Dust on a ground tube, 16.6 mm across, has to be kept out of a greased bearing that slides along it at up to 400 mm/s. We want a wiper for each end of the carriage, 10,000 a year.

It sits in a recess in the bearing's outer face. The recess is 22 mm across and 2.5 mm deep, with a 0.8 mm radius in its corner. A flat steel or aluminium face with a 20 mm hole lies over the recess and stops the wiper from coming out; nothing may stand above the recess. The bearing can move 0.1 mm sideways on the tube, and the wiper must stay in contact all round.

Drag has to be low, because the drive is weak at its lowest air pressure. There is no air pressure across the wiper. It touches mineral grease, at 5 to 50 °C.

Nitrile rubber stands the grease and follows the tube. The wiper is one moulded ring with a stiff rim and a thin lip.

The rim is 22.3 mm across, 0.3 mm over its recess, so it stays put while the carriage is assembled. It is 1 mm wide at the outer face, reaches from 20.3 to 22.3 mm, and so lies wholly under the covering face. A 0.8 mm bevel on its inner corner clears the recess's radius.

The lip leans outward and meets the dust with its edge. Its free bore is 16 mm, or 0.3 mm tighter than the tube on each side. That is more than the bearing's 0.1 mm of movement, so contact is kept. The lip is 0.8 mm thick at its edge and has a land 0.3 mm long, to limit drag. The bore is 17.4 mm wide from the inner face to the lip's root, 1.1 mm further out, and only then narrows to the land. That gives the root 0.4 mm of room on each side and a thickness of 0.8 mm. The recess squeezes the rim by 0.15 mm on each side, which closes the bore by up to 0.2 mm on each side. The 0.2 mm that is left is more than the bearing's 0.1 mm of movement, so the root does not rub; a 17.2 mm bore would leave only 0.1 mm. A bore that narrowed all the way from the inner face would be 16.7 mm at the root, 0.05 mm clear of the tube on each side before the squeeze, and the lip would be 1.15 mm thick there, so the root would rub and add drag.

The mould parts away from the lip's working face, so no flash forms there.

CAD program (OpenSCAD, mm):

```openscad
// Scraper. z = 0 lies on the recess's floor; the lip points to +z, out of the recess.

$fn = 96;

EDGE = 0.3;
RECESS_R = 0.8;
SCRAPER_D = 22.3;
SCRAPER_L = 2.5;
SCRAPER_RIM = 1;
// the bore stays at HEEL_D up to the lip's root
LIP_D = 16;
LIP_T = 0.8;
LIP_LAND = 0.3;
HEEL_D = 17.4;
HEEL_T = 1.1;

r = SCRAPER_D / 2;
lip = LIP_D / 2;

// Half the section of the round piece, from (radius, z) corners.
module half_section() {
    polygon([
        [HEEL_D / 2, 0],
        [r - RECESS_R, 0],
        [r, RECESS_R],
        [r, SCRAPER_L],
        [r - SCRAPER_RIM, SCRAPER_L],
        [r - SCRAPER_RIM - EDGE, HEEL_T],
        [HEEL_D / 2 + LIP_T, HEEL_T],
        [lip + LIP_T, SCRAPER_L],
        [lip, SCRAPER_L],
        [lip, SCRAPER_L - LIP_LAND],
        [HEEL_D / 2, HEEL_T],
    ]);
}

module scraper() {
    rotate_extrude()
        half_section();
}

scraper();
```
